- Job: carries one polyurethane load wheel of a forklift in a small rocker.
- Rocker: two steel plates, each 12 thick, inner faces 104 apart, with reamed 22 mm holes. The axle must hold them at that distance and must not turn in them.
- Wheel: two 6305 ball bearings, bore 25 and 17 wide, one at each end of the 104 mm gap. They must slide on and off by hand when a fitter changes the wheel.
- Load: 18 kN on the wheel, with the pallet reached out to that side, and shocks from floor joints.
- Nothing may stand out beyond the plates.
- 480 a year.

The axle has to be tight in the plates and free in the bearings, so it gets two diameters. The middle is ground to 24.99, a g6 fit in the bearings. The ends are 22.03, pressed into the 22 mm holes. The shoulders between them are 104 apart and set the plates' distance without a spacer.

Each bearing puts 9 kN on the axle about 14.7 mm from the middle of a plate. That bends it with 132 N·m, or 86 MPa at 25 mm diameter, and the ends shear at 24 MPa. The margin is for shocks.

It is turned from 42CrMo4, hardened and ground, so that repeated wheel changes don't score the seats. The length of 128 ends flush with the plates. Both ends have 1 mm chamfers to start the press fit.

CAD program (build123d, mm):

```python
"""Load axle."""

from build123d import *

AXLE_D = 25
ROCKER_T = 12
ROCKER_GAP = 104
AXLE_SEAT, AXLE_END, AXLE_END_FIT = AXLE_D - 0.01, 22, 0.03  # g6 in the wheel's bearings; only the ends are pressed into the plates


def sketch(plane, *corners):
    """A polygon on that plane; a corner (u, v, r) is rounded."""
    if sum(a[0] * b[1] - b[0] * a[1] for a, b in zip(corners, corners[1:] + corners[:1])) < 0:
        corners = corners[::-1]
    face = Face(Wire.make_polygon([c[:2] for c in corners]))
    for u, v, radius in (c for c in corners if len(c) == 3):
        face = face.fillet_2d(radius, [face.vertices().sort_by_distance((u, v))[0]])
    return plane * face


def side(*corners):
    return sketch(Plane.XZ, *corners)


def across(corners, k):
    """The corners, and after them their mirror image in coordinate k."""
    return [*corners, *(tuple(-v if i == k else v for i, v in enumerate(c)) for c in corners[::-1])]


with BuildPart() as axle:
    r, tip, shoulder = AXLE_SEAT / 2, (AXLE_END + AXLE_END_FIT) / 2, ROCKER_GAP / 2
    end = shoulder + ROCKER_T
    revolve(side(*across([(0, end), (tip - 1, end), (tip, end - 1), (tip, shoulder), (r - 0.4, shoulder), (r, shoulder - 0.8)], 1)), Axis.Z)

result = axle.part
```
